Inside a disk drive, a 16-way connector passes through the housing floor to the circuit board. Design the piece that holds it down, closes the opening and guides the flexible circuit that leaves it.

The datum is the connector's centre, at the height of two housing pads with M2 threads at x±15. The connector's neck, 14.5 x 2.5 mm, rises from z0; its 16 x 4 mm shoulder pushes up from below with about 10 N from its contacts. Around it, closed-cell foam 23.5 x 11.5 mm and 2 mm thick, with a 17 x 5 mm opening, lies on the floor at z-1.3 and must be pressed flat. Screw heads are 4 mm across.

The flexible circuit leaves toward +x along the line y-4.2, on edge, between z4.3 and z6.2, and must not be pushed back past that line. The lid is at z9.6. Clean air, 5 to 55 °C, 2,000,000 a year.

A flat plate with a guide on top is one moulding, in PBT with 30% glass, which is stiff enough to keep the whole foam pressed.

The plate is 37 x 12 x 2 mm with 5 mm corner radii. It covers the whole foam and reaches past both screws. Its window is 14.6 x 2.6 mm, so the neck fits with 0.05 mm all round and the shoulder bears underneath. The connector is glued in, and the glue must fill that gap all round, or air leaks through it.

At the window, 9.4 mm of width carries the load. The contacts push with 10 N, and the foam, at some 0.05 MPa on 185 mm², with about 9 N more. With all 19 N in the middle of 30 mm the moment is 143 N mm and the stress 23 MPa. The plate bows by just under 0.2 mm, so the foam keeps at least 0.5 mm of its 0.7 mm squeeze.

The guide is a fin 10 mm long and 1.2 mm thick, centred on y -4.8, so its face stands on the circuit's line at the foot. It reaches z 6.5, just above the circuit, and tapers by 1 degree to leave the mould.

At the circuit's height the taper sets the face back by 0.07 mm at most, about half the thickness of the circuit, so the circuit's middle stays on the line. With the fin at y -5 the face would be about 0.25 mm behind the line there, and the circuit could be pushed past it.

The part in CadQuery (millimetres):

```python
"""Flex bracket."""

import cadquery as cq

SCREW_HOLE = 2.4
FEED_NECK = (14.5, 2.5)
FEED_SPAN = 30
BRACKET = (37, 12, 5)
BRACKET_T = 2
FIN = (10, 1.2, 4.5)
FIN_Y = -4.8

bracket = (
    cq.Workplane("XY")
    .rect(BRACKET[0], BRACKET[1])
    .extrude(BRACKET_T)
    .edges("|Z")
    .fillet(BRACKET[2])
    .faces(">Z")
    .workplane()
    .rect(FEED_NECK[0] + 0.1, FEED_NECK[1] + 0.1)
    .cutThruAll()
    .rarray(FEED_SPAN, 1, 2, 1)
    .hole(SCREW_HOLE)
)

# the fin guides the flex loop
fin = (
    cq.Workplane("XY", origin=(0, FIN_Y, BRACKET_T))
    .slot2D(FIN[0], FIN[1])
    .extrude(FIN[2], taper=1)
)

result = bracket.union(fin)
```
